Each large joint of a robot arm needs a cover that keeps dust and fingers off its drive board and comes off for service. Zero is the joint's centre, with z along its axis toward the cover: the cast barrel is 122 mm across with 4 mm walls, and its rim is cut at 22°, crosses the axis at z = 38.5 and is highest toward +x. Four M3 threaded posts end at z = 69 on a 44 mm radius, at 50, 130, 230 and 310° from +x, cables rise to z = 75, and a 4 mm soft gasket on the rim should be squeezed by 0.5 mm. The robot works indoors among visitors who may knock the cover, and 150 are needed a year.

The cover carries no load, but it has a slanted mouth, a domed top and inner posts. At 150 a year, printing it in tough resin gives all that without a mould, and paint finishes it.

The shell is 2.5 mm thick and its top lies at z = 88, which leaves about 10 mm above the cables. The mouth is cut at the barrel's 22°, 3.5 mm above its rim. Four 9.5 mm posts inside end at z = 69 and land on the threaded posts. That hard stop sets the gasket's squeeze, however firmly the screws are turned.

The M3 heads sit in 6.4 mm pockets with 3 mm of resin under them. Notches 6 mm wide run each pocket out through the bevelled edge. A crescent round the mouth stands 0.6 mm proud of the barrel.

CAD program (build123d, mm):

```python
"""Large cap."""

import math
from types import SimpleNamespace
from build123d import *

LARGE = SimpleNamespace(
    name="Large", d=122, branch_d=114, branch=76, face=-70, cut=38.5, top=88, cap_rim=14, spigot_d=104, spigot=12, m=4, radial_screw=12,
    wall=4, ring=12, web=10, web_screw=16, clock=0, cap_seat=69, cap_r=44, cap_angles=(50, 130, 230, 310),
    gear="25, high torque, 100 to 1, 87 N m, 140 on average, 204 repeated, 369 once, bore 29",
    gear_d=115, gear_t=9, gear_pcd=102, body_d=90, body=27.5, out_z=21, gear_l=55.5, bore=29,
    shaft_d=35, out_d=76, out_pcd=57, in_d=42, in_pcd=35.5, gear_screw=20, gear_grams=(1428, 420, 200),
    motor="85 x 23, bore 51, 2.3 N m at 15 A", stator_d=85, stack=23, winding=5.5, gap_d=63, rotor_bore=51, rim=2.2, motor_grams=(337, 168, 190),
    rear=29, lead_r=36, amps=12, rated=87, peak=157, slip=1.8, speed=180)
SMALL = SimpleNamespace(
    name="Small", d=90, branch_d=84, branch=55, face=-51, cut=30, top=85, cap_rim=12, spigot_d=75, spigot=10, m=3, radial_screw=10,
    wall=3.5, ring=9, web=8, web_screw=12, clock=180, cap_seat=78.1, cap_r=26.5, cap_angles=(60, 180, 300),
    gear="17, 100 to 1, 24 N m, bore 19", gear_d=84, gear_t=7, gear_pcd=74, body_d=64, body=28.5, out_z=20, gear_l=56.5, bore=19,
    shaft_d=24, out_d=54, out_pcd=40, in_d=32, in_pcd=25.5, gear_screw=16, gear_grams=(680, 200, 120),
    motor="60 x 10, bore 33, 0.5 N m", stator_d=60, stack=10, winding=4.5, gap_d=43, rotor_bore=33, rim=1.8, motor_grams=(68, 70, 54),
    rear=35.5, lead_r=25, amps=5.5, rated=24, peak=54, slip=0.35, speed=225)
CAP_SLANT = 22
CAP_WALL = 2.5
GASKET_GAP = 3.5
CAP_RIM_SLANT, CAP_RIM_PROUD, CAP_POCKET, CAP_NOTCH = 16, 0.6, 6.4, 7  # the crescent round a cap's mouth, and the pockets of its screws
MOTOR_FLANGE = 3
for j in (LARGE, SMALL):
    j.mouth, j.output = j.face + 1, j.face + 4
    j.gear_seat = j.output + j.out_z
    j.seat = j.gear_seat + MOTOR_FLANGE
    j.input = j.output - 1 + j.gear_l
    j.stack_z = j.input + 3
    j.sleeve_d, j.mouth_d, j.band_d, j.band = j.body_d + 4, j.gear_d + 0.5, j.branch_d - 2, j.spigot - 1
    j.collar_d, j.seal_d = j.gear_d - 5, j.gear_d + 2
CLEAR = {2.5: 2.9, 3: 3.4, 4: 4.5, 5: 5.5, 6: 6.6, 8: 9, 10: 11}
X = (1, 0, 0)
Y = (0, 1, 0)
Z = (0, 0, 1)
CUT = Mode.SUBTRACT
STANDING = (Align.CENTER, Align.CENTER, Align.MIN)


def corners(points):
    """A closed outline of (u, v) or (u, v, radius) points, as a list of single points and three-point arcs."""
    out = []
    for a, p, b in zip(points[-1:] + points[:-1], points, points[1:] + points[:1]):
        here = Vector(*p[:2])
        if len(p) < 3 or not p[2]:
            out.append([here])
            continue
        u, v = (Vector(*a[:2]) - here).normalized(), (Vector(*b[:2]) - here).normalized()
        half = math.acos(u.dot(v)) / 2
        out.append([here + u * (p[2] / math.tan(half)), here + (u + v).normalized() * (p[2] / math.sin(half) - p[2]), here + v * (p[2] / math.tan(half))])
    return out


def outline(points, plane=Plane.XY):
    turns = corners(list(points))
    with BuildSketch(plane) as sketch:
        with BuildLine():
            for here, after in zip(turns, turns[1:] + turns[:1]):
                if len(here) == 3:
                    ThreePointArc(*here)
                if (after[0] - here[-1]).length > 1e-6:
                    Line(here[-1], after[0])
        make_face()
    return sketch.sketch


def turned(profile, mode=Mode.ADD, about=Z):
    """A profile of (radius, height) points revolved about z or x."""
    plane = Plane.XZ if about == Z else Plane.ZX
    revolve(outline(profile, plane), Axis((0, 0, 0), about), mode=mode)


def oblong(u0, u1, v0, v1, r=0):
    return [(u0, v0, r), (u1, v0, r), (u1, v1, r), (u0, v1, r)]


def rods(d, starts, along, length, mode=Mode.ADD):
    with Locations(*[Plane(origin=at, z_dir=along) for at in starts]):
        Cylinder(d / 2, length, align=STANDING, mode=mode)


def pierce(d, points, axis=Z, start=-1, length=1100):
    """Plain holes along x, y or z, at points given as (y, z), (x, z) or (x, y)."""
    rods(d, [{X: (start, u, v), Y: (u, start, v), Z: (u, v, start)}[axis] for u, v in points], axis, length, CUT)


def ring(inner, outer, z0, z1, mode=Mode.ADD, about=Z):
    turned(oblong(inner / 2, outer / 2, z0, z1), mode, about)


def circle_of(r, angles):
    angles = [360 * k / angles for k in range(angles)] if isinstance(angles, int) else angles
    return [(r * math.cos(math.radians(a)), r * math.sin(math.radians(a))) for a in angles]


def slant(j, lift=0):
    return Pos(0, 0, j.cut) * Rot(0, -CAP_SLANT, 0) * Pos(0, 0, lift)


j = LARGE

r, posts = j.d / 2, circle_of(j.cap_r, j.cap_angles)
dome = lambda w: [(0, 0), (r - w, 0), (r - w, j.top - 26, 40), (r - 2 - w, j.top - 8 - w / 2, 7 - w), (0.8 * r - w / 3, j.top - w, 5 - w), (0, j.top - w)]
notches = [Rot(0, 0, a) * Pos(j.cap_r + 15, 0, j.top) for a in j.cap_angles if j is LARGE]  # the large cap's pockets run out through its bevel
with BuildPart() as room:
    turned(dome(CAP_WALL))
    for notch in notches:
        with Locations(notch):
            Box(30, CAP_POCKET + 2 * CAP_WALL, 2 * (CAP_NOTCH + CAP_WALL), mode=CUT)
with BuildPart() as part:
    ring(0, j.d + 2 * CAP_RIM_PROUD, 0, j.top)
    with Locations(Pos(0, 0, j.cut + j.cap_rim) * Rot(0, -CAP_RIM_SLANT, 0)):
        Box(400, 400, 200, align=STANDING, mode=CUT)
    turned(dome(0))
    add(room.part, mode=CUT)
    rods(9.5, [(x, y, j.cap_seat) for x, y in posts], Z, j.top - j.cap_seat - 1.5)
    with Locations(slant(j, GASKET_GAP - 100)):
        Box(400, 400, 200, mode=CUT)
    pierce(CLEAR[3], posts, Z, j.cap_seat)
    pierce(CAP_POCKET, posts, Z, j.cap_seat + 3)
    for notch in notches:
        with Locations(notch):
            Box(30, CAP_POCKET - 0.4, 2 * CAP_NOTCH, mode=CUT)

result = part.part
```
